- Carries a resist dispense valve outside a coater's wall, and further valves later.
- Datum: x along the wall, y up, z outward from the plate's back; origin midway between the fixings and 5 below them.
- Fixings: two M5 screws at (±114, 5), into nuts in the wall, over 13 mm spacers.
- First valve: about 0.2 kg, centre (-93.75, -8), four M3 x 12 screws at ±19, ±26 from it, through ears 6 thick and 49 wide overall.
- Six stations, 37.5 apart from x = -93.75. Later valves need, about each station: 2.5 holes at x = ±9.4, y = 27, 6 and -34, and at (18.75, -10); a 4 hole at (0, 20).
- Resist and solvent drip on it; it is wiped daily.
- 40 a year.

The load is only about a kilogram with every station in use, but the plate lives under dripping fittings. HDPE sheet stands PGMEA and isopropanol and needs no coat that could lift. Forty a year are routed and drilled from sheet in one set-up.

The outline is 250 x 79. That leaves 11 from the M5 fixings to the ends and 5.5 from the lowest holes to the edge. The thickness is 6, so the first valve's M3 x 12 screws, less its 6 mm ears, find thread through the whole plate. Those four holes are tapped.

All six stations are drilled at once, so a valve can be added without taking the plate off and drilling over the machine. Valves wider than 37.5 will take up part of the next station. The first one already does: at 49 over its ears it takes 5.75 of the second station, and a valve centred there can be only 26 wide beside the ears.

The corners are rounded to 6 and the front edge to 1.5, which suits a cloth and a sleeve. Left open, the 40 holes of the five spare stations wouldn't, nor would three that the first valve leaves free at its own station: two at y = 27, above its ears, and one at (-75, -10), beside its body. All 43 go right through, and no cloth would reach the resist that ran into them. So each gets a push-in EPDM plug before the plate goes up, 38 for the 2.5 holes and five for the 4 holes. EPDM, too, stands PGMEA and isopropanol. The plugs have low heads that a cloth passes over, at most 5 wide on the 2.5 holes, which clears the first valve's ears by 1. A plug stays until a valve uses or covers its hole, and is then pulled out from the front.

The model, in CadQuery:

```python
"""Valve plate. Six stations, each drilled for several patterns of valve."""

import cadquery as cq

CLEAR = {2.5: 2.9, 3: 3.4, 4: 4.5, 5: 5.5, 6: 6.6, 8: 9}
VALVE_PLATE_W = 250
VALVE_PLATE_H = 79
VALVE_PLATE_T = 6
VALVE_PLATE_SCREWS = [(x, 5) for x in (-114, 114)]
STATIONS, STATION_PITCH, VALVE_PLATE_R = 6, 37.5, 1.5
STATION_HOLES = {2.5: [(s * STATION_PITCH / 4, y) for s in (-1, 1) for y in (27, 6, -34)] + [(STATION_PITCH / 2, -10)], 4: [(0, 20)]}
VALVE_AT = (-(STATIONS - 1) * STATION_PITCH / 2, -8)
VALVE_EARS = [(x, y) for x in (-19, 19) for y in (-26, 26)]


def shifted(points, by):
    return [(x + by[0], y + by[1]) for x, y in points]


def drill(body, points, d):
    """Holes through the plate at each point, from its top face."""
    return body.faces(">Z").workplane(origin=(0, 0, 0)).pushPoints(points).hole(d)


part = (
    cq.Workplane("XY")
    .box(VALVE_PLATE_W, VALVE_PLATE_H, VALVE_PLATE_T, centered=(True, True, False))
    .edges("|Z")
    .fillet(6)
    .faces(">Z")
    .edges()
    .fillet(VALVE_PLATE_R)
)
part = drill(part, VALVE_PLATE_SCREWS, CLEAR[5])
stations = [VALVE_AT[0] + k * STATION_PITCH for k in range(STATIONS)]
for d, points in STATION_HOLES.items():  # plugged until a valve uses or covers them
    part = drill(part, [(station + x, y) for station in stations for x, y in points], d)
part = drill(part, shifted(VALVE_EARS, VALVE_AT), 3)

result = part
```
